A power connector stands on top of a motor body, and this part goes between them, keeping water jets out and carrying the earth path. The datum is the body's flat top, at the centre of a 21 mm lead opening. Round it are four blind M2.5 threads, 4.5 mm deep, on a 23 mm square. The wall is 4.5 mm thick at the middle, with leads moving below. Grooves 1 mm wide run along the top, 15.2 and 20.3 mm to each side. The connector has a flange 29 mm square and 1.6 mm thick, a back 20 mm across, and pins that end 9 mm below the flange. Its M2.5 x 12 screws have 0.6 mm washers. A 29 mm square gasket, 0.8 mm thick, and a 24 x 1.5 mm O-ring are available. The connector may stand up to 12 mm above the body. We need 1,000 yearly.

Height comes first. At 6 mm the pins end 3 mm down in the 4.5 mm wall, so they stay out of the leads' space, and the screws still get 3.8 mm of thread.

I mill it from 6061 flat bar. Underneath, a pocket 0.65 mm deep squeezes the gasket by 0.15 mm while the rim seats metal to metal, which fixes the squeeze and carries the earth. The gasket ends 0.2 mm inside the nearest groove, so water in the grooves stays outside the seal. The pad is 37 mm square, giving a rim 3.8 mm wide round the pocket.

On top, a round groove 1.15 mm deep squeezes the O-ring by 23%. It lies between the 21 mm opening and the four 2.9 mm screw holes, so the screws are outside the seal. The sides slope at 8° and the top edge is rounded to 1 mm.

CAD program (CadQuery, mm):

```python
"""Power pad."""

import math
import cadquery as cq

CLEARANCE = {2.5: 2.9, 3: 3.4, 4: 4.5, 5: 5.5}
CORD = 1.5
RING_GROOVE_DEPTH = 1.15
SOCKET_RING_BORE = 24
FACE_GROOVE_W = 2.2
POWER_PAD_W, POWER_PAD_H, POWER_PAD_R, POWER_PAD_SLOPE, POWER_PAD_EDGE_R = 37, 6, 3, 8, 1
LEAD_OPENING = 21
GASKET_GAP = 0.65
GASKET_ROOM = 0.4
SOCKET_W = 29
SOCKET_R = 3
SOCKET_SCREW_PITCH = 23


def polar(radius, angle):
    return radius * math.cos(math.radians(angle)), radius * math.sin(math.radians(angle))


def circle_of(diameter, count, first):
    return [polar(diameter / 2, first + k * 360 / count) for k in range(count)]


SOCKET_SCREWS = circle_of(SOCKET_SCREW_PITCH * math.sqrt(2), 4, 45)


def rounded_square(width, radius):
    return cq.Sketch().rect(width, width).vertices().fillet(radius)


def face_groove(bore, face):
    """The groove for an O-ring in a face that looks along +z."""
    return (
        cq.Workplane("XY", origin=(0, 0, face - RING_GROOVE_DEPTH))
        .circle((bore + CORD + FACE_GROOVE_W) / 2)
        .circle((bore + CORD - FACE_GROOVE_W) / 2)
        .extrude(RING_GROOVE_DEPTH)
    )


def gasket_pocket():
    return (
        cq.Workplane("XY")
        .placeSketch(rounded_square(SOCKET_W + GASKET_ROOM, SOCKET_R + GASKET_ROOM / 2))
        .extrude(GASKET_GAP)
    )


pad = (
    cq.Workplane("XY")
    .placeSketch(rounded_square(POWER_PAD_W, POWER_PAD_R))
    .extrude(POWER_PAD_H, taper=POWER_PAD_SLOPE)
    .faces(">Z")
    .edges()
    .fillet(POWER_PAD_EDGE_R)
    .cut(gasket_pocket())
    .cut(face_groove(SOCKET_RING_BORE, POWER_PAD_H))
)

result = (
    pad.copyWorkplane(cq.Workplane("XY", origin=(0, 0, POWER_PAD_H)))
    .hole(LEAD_OPENING)
    .pushPoints(SOCKET_SCREWS)
    .hole(CLEARANCE[2.5])
)
```
